- In a floating robot, a closed foam hull holds two small motors, each losing about 5 W. This part leads one motor's heat to the water below and anchors one screw of that motor's bracket.
- Heights from the keel's underside: the foam floor ends at 28, where a plywood base begins. The aluminium bracket's foot stands at 35, in a groove of that base.
- An M4 × 14 screw comes down through the foot, which is 8 thick.
- The holes in foam and plywood are cut to suit the part.
- No more than 10 K may be lost along the part.
- The screw's pull must not load the foam.
- The keel is always under muddy water and must stay tight. Nothing may stand out below it.
- 100 a year.

Heat decides the material. Aluminium 6061 conducts about 167 W/m K and turns easily from bar, and anodising protects it in the water.

The body is 16 mm in diameter through the 28 mm of foam, then 12 mm for the last 7 mm through the plywood. These add 0.83 and, less the threaded hole, 0.42 K/W, so 5 W loses about 6 K between keel and bracket. The top ends at 35, where the foot stands directly on it.

The step from 16 to 12 bears on the underside of the plywood. When the screw is tightened, its pull stays between bracket, stud and plywood and leaves the foam alone.

At the bottom, a flange 32 in diameter and 1.5 thick gives the heat more wetted face and the adhesive a wide ring to seal on. It lies in a recess, flush with the keel.

The M4 thread is 10 deep, for the 6 mm of screw that enters. It is blind, so water has no way up through the stud.

CAD program (CadQuery, mm):

```python
"""Keel stud."""

import cadquery as cq

KEEL_Z = 66  # above the mud, from which BASE_Z and SHAFT_Z count too, and 37 under water; the stud itself starts from 0 at the keel's underside
FLOOR_H = 30
SEAT_SINK = 2
BASE_Z = KEEL_Z + FLOOR_H - SEAT_SINK
PLY_T = 9
SHAFT_Z = 140
DADO = 2
STUD_D, STUD_NECK_D, STUD_FLANGE_D, STUD_FLANGE_T, STUD_THREAD_L = 16, 12, 32, 1.5, 10
FOOT_DROP = SHAFT_Z - (BASE_Z + PLY_T - DADO)


def half_section(*points):
    """Radii and heights of a round piece."""
    return cq.Workplane("XZ").polyline(points).close()


STUD_SHOULDER, STUD_L = BASE_Z - KEEL_Z, SHAFT_Z - FOOT_DROP - KEEL_Z

r, neck, flange = STUD_D / 2, STUD_NECK_D / 2, STUD_FLANGE_D / 2
stud = (
    half_section(
        (0, 0),
        (flange, 0),
        (flange, STUD_FLANGE_T),
        (r, STUD_FLANGE_T),
        (r, STUD_SHOULDER - 0.5),
        (r - 0.5, STUD_SHOULDER),
        (neck, STUD_SHOULDER),
        (neck, STUD_L - 0.5),
        (neck - 0.5, STUD_L),
        (0, STUD_L),
    )
    .revolve(360, (0, 0, 0), (0, 1, 0))
    .faces(">Z").workplane()
    .hole(2 * 2, STUD_THREAD_L)  # M4, blind, so that the keel stays tight
    .faces(">Z").workplane()
    .hole(3.3, STUD_THREAD_L + 3)
)

result = stud
```
